- Job: ties the four lengthwise rails of a field robot's frame together and carries the battery cages.
- Datum: the beam's middle, on the robot's centre line.
- Above: four rails, 40 mm wide, cross it at 165 and 335 mm to each side. An upright M8 screw passes through each crossing.
- Below: a 30 mm square cage post at 165 mm to each side, held by the same screw as the rail above it.
- Ends: 30 mm square corner posts, whose inner faces stand 430 mm from the middle. One M8 screw comes in along the beam's axis.
- A camera plate is fixed to the underside with M6 screws, and will be moved now and then.
- Room: 60 mm below the rails.
- Loads: with a battery drawer open, 110 N acts 582 mm from the middle. With one wheel in a hole, the rails on one side push up with 650 N in all, and those on the other side down.
- Outdoors, wet and dusty. Ten a year.

The posts set the length: 2 × 430 = 860 mm, sawn square because the end faces align the cage.

I take 40 × 40 slotted profile in 6063-T6. A wheel in a hole bends the beam with 650 N × 165 mm = 107 N m at the inner rails, the open drawer with at most 27 N m outside the outer ones. At about 5,600 mm³, through a screw hole, the worse is 19 MPa, so joints and mounting freedom decide the section, not strength. The groove underneath takes the camera's nuts anywhere along the beam, without new holes.

Each end has an M8 thread, 26 mm deep, in the profile's 6.8 mm core, so the corner posts need no brackets. Four upright 9 mm holes, at ±165 and ±335 mm, let the screws clamp rail and beam directly. They run down the middle of the 8.2 mm grooves and remove little metal. Large washers have to bridge the groove where a head or nut sits on it.

Sawing, drilling and tapping are all the work there is.

The part in CadQuery (millimetres):

```python
"""Cross beam."""

"""Slot-8 profile along z, with z = 0 at the beam's middle; x is up on the robot."""

import cadquery as cq

BEAM, POST, SLOT, CORE_D, TAP_DEPTH = 40, 30, 8.2, 6.8, 26
lip, width, depth = 4.5, 20, 12.2  # lip, width and depth of the groove
INNER_X = 165
OUTER_X = 335
POST_X = 445
CLEAR = 9
SIDES = (1, -1)

half, web = BEAM / 2, BEAM / 20
start = POST / 2 - POST_X
end = POST_X - POST / 2
length = end - start
x_holes = [(0, s * x) for s in SIDES for x in (INNER_X, OUTER_X)]

section = cq.Workplane("XY", origin=(0, 0, start))
bar = section.rect(BEAM, BEAM).extrude(length).edges("|Z").fillet(BEAM / 15)

side = [
    (half, SLOT / 2),
    (half - lip, SLOT / 2),
    (half - lip, width / 2),
    (width / 2 + web, width / 2),
    (half - depth, half - depth - web),
]
groove = section.polyline(side + [(u, -v) for u, v in side[::-1]]).close().extrude(length)
for i in range(4):
    bar = bar.cut(groove.rotate((0, 0, 0), (0, 0, 1), 90 * i))

bar = bar.cut(section.circle(CORE_D / 2).extrude(length))
bar = bar.cut(section.rarray(30.4, 30.4, 2, 2).rect(5, 5).extrude(length).edges("|Z").fillet(1))

# M8 taps in the core at both ends
bar = bar.cut(section.circle(8 / 2).extrude(TAP_DEPTH))
bar = bar.cut(cq.Workplane("XY", origin=(0, 0, end)).circle(8 / 2).extrude(-TAP_DEPTH))

bar = bar.cut(cq.Workplane("YZ").pushPoints(x_holes).circle(CLEAR / 2).extrude(BEAM, both=True))

result = bar
```
